Twenty covers a year are needed to close the hubs of a robot's track sprockets against mud and knocks from door frames. The datum is the sprocket disc's outer face. On it stand six screw heads, 8 mm high, within a 75 mm circle. A drum is bolted to the disc around them after the cover is in place: its bore is 126 mm wide up to 36.06 mm from the disc, then narrows to 120.2 mm up to its end at 42.06 mm. The cover may stand at most 8 mm beyond the drum's end.

The drum's narrow lip can hold the cover, so it needs no screws of its own. A skirt of 125.6 mm stands on the disc and ends in a shoulder at 35.86 mm, under the lip. Bolting on the drum traps it. The shoulder stays 0.2 mm below the lip, which lies at 36.06 mm: with no gap, a skirt turned 0.1 mm too long would hold the drum 0.1 mm off the disc. A bead of sealant under the lip takes up the play. Above the shoulder the cap is 120 mm wide and passes the lip with 0.1 mm all round.

The inside is hollowed to 114 mm, which clears the screw heads and leaves a 5 mm end wall against knocks. The end stands 4 mm proud of the drum, and its rim slopes over 8 mm so that a door frame slides off.

It is turned from 6061-T6 bar in two chuckings, the hollow side first, then painted on its end and sloping rim only. The skirt, the shoulder and the 120 mm wide part are masked, as a coat of 0.05 to 0.1 mm would fill the gap at the lip.

The part in CadQuery (millimetres):

```python
"""Hub cap. Its skirt stands on the disc, under the drum's lip."""

import cadquery as cq

PLATE_16 = 15.88
LEAD_IN = 0.5
TRACK_WIDTH = 100
DRUM_WIDTH, CAP_D = TRACK_WIDTH / 2 - PLATE_16 / 2, 120
LIP_GAP = 0.2  # from the shoulder up to the drum's lip, so that the drum seats on the disc; filled with sealant

bore_r = (CAP_D - 6) / 2
skirt_r = (CAP_D + 5.6) / 2
shoulder_z = DRUM_WIDTH - 6 - LIP_GAP

cap = (
    cq.Workplane("XZ")
    .polyline([
        (bore_r, LEAD_IN),
        (bore_r + LEAD_IN, 0),
        (skirt_r - LEAD_IN, 0),
        (skirt_r, LEAD_IN),
        (skirt_r, shoulder_z),
        (CAP_D / 2, shoulder_z),
        (CAP_D / 2, DRUM_WIDTH + 1),
        (CAP_D / 2 - 8, DRUM_WIDTH + 4),
        (0, DRUM_WIDTH + 4),
        (0, DRUM_WIDTH - 1),
        (bore_r, DRUM_WIDTH - 1),
    ])
    .close()
    .revolve(360, (0, 0, 0), (0, 1, 0))
)

result = cap
```
